Four levelling feet carry a robot station of about 400 kg, and each needs a piece that joins it to the frame. Make one piece that serves all four places; that is 480 a year.

Take the foot's axis as datum. The foot has an M20 stud that turns in your piece to set the height, with a lock nut, 30 mm across flats, against its underside. At the front, the frame offers the flat underside of an 80 mm wide steel tube whose near face is 51 mm from the axis. At the rear it is a 100 mm wide tube, with its near face 30 mm from the axis. The stud passes beside both tubes. Their corners are rounded to a radius of 8 mm.

Reckon with the whole weight on one foot, 4 kN, when the arm stops hard above it. Toward the front of the station there is 41 mm from the axis to the cover, and the front tube ends 29 mm from the axis.

A flat block welded under the tube does the job in both places. It is S235 plate, 135 x 60 x 20 mm, laser cut and then drilled and tapped in a jig.

The front place decides the strength, because the stud stands 51 mm out from the tube, and the tube's rounded corner adds 8 mm before the block bears. 4,000 N x 59 mm = 236 N m, on a section of 60 x 20² / 6 = 4,000 mm³, gives 59 MPa. S235 of this thickness yields at 225 MPa, nearly four times that.

The 20 mm also gives the M20 thread eight turns at 2.5 mm pitch.

The hole sits 30 mm from one end, in the middle of the width, so the block stays inside the front cover. The other end reaches 105 mm from the axis. That leaves 54 mm under the front tube and 75 mm under the rear one, with edges on three sides for the weld at the rear. At the front the tube ends 1 mm short of the block's edge, so only the far end and one side take a full fillet. The far end alone would hold: 236 N m / 46 mm = 5.1 kN, on 59 mm of weld with a 3 mm throat, is 29 MPa.

The model, in build123d:

```python
"""Foot block. Welded under the front or the rear tube."""

from build123d import *

BLOCK_L = 135
BLOCK_W = 60
BLOCK_T = 20
UNDER_TOP = (Align.CENTER, Align.CENTER, Align.MAX)


def holes(face, spots, d, depth):
    """Plain holes that go into a face, against its z."""
    with Locations(face), Locations(*spots):
        Cylinder(d / 2, depth, align=UNDER_TOP, mode=Mode.SUBTRACT)


def level(z):
    return Plane.XY.offset(z)


with BuildPart() as block:
    with Locations((-BLOCK_W / 2, 0, 0)):
        Box(BLOCK_L, BLOCK_W, BLOCK_T, align=(Align.MIN, Align.CENTER, Align.MIN))
    holes(level(BLOCK_T), [(0, 0)], 20, BLOCK_T)

result = block.part
```
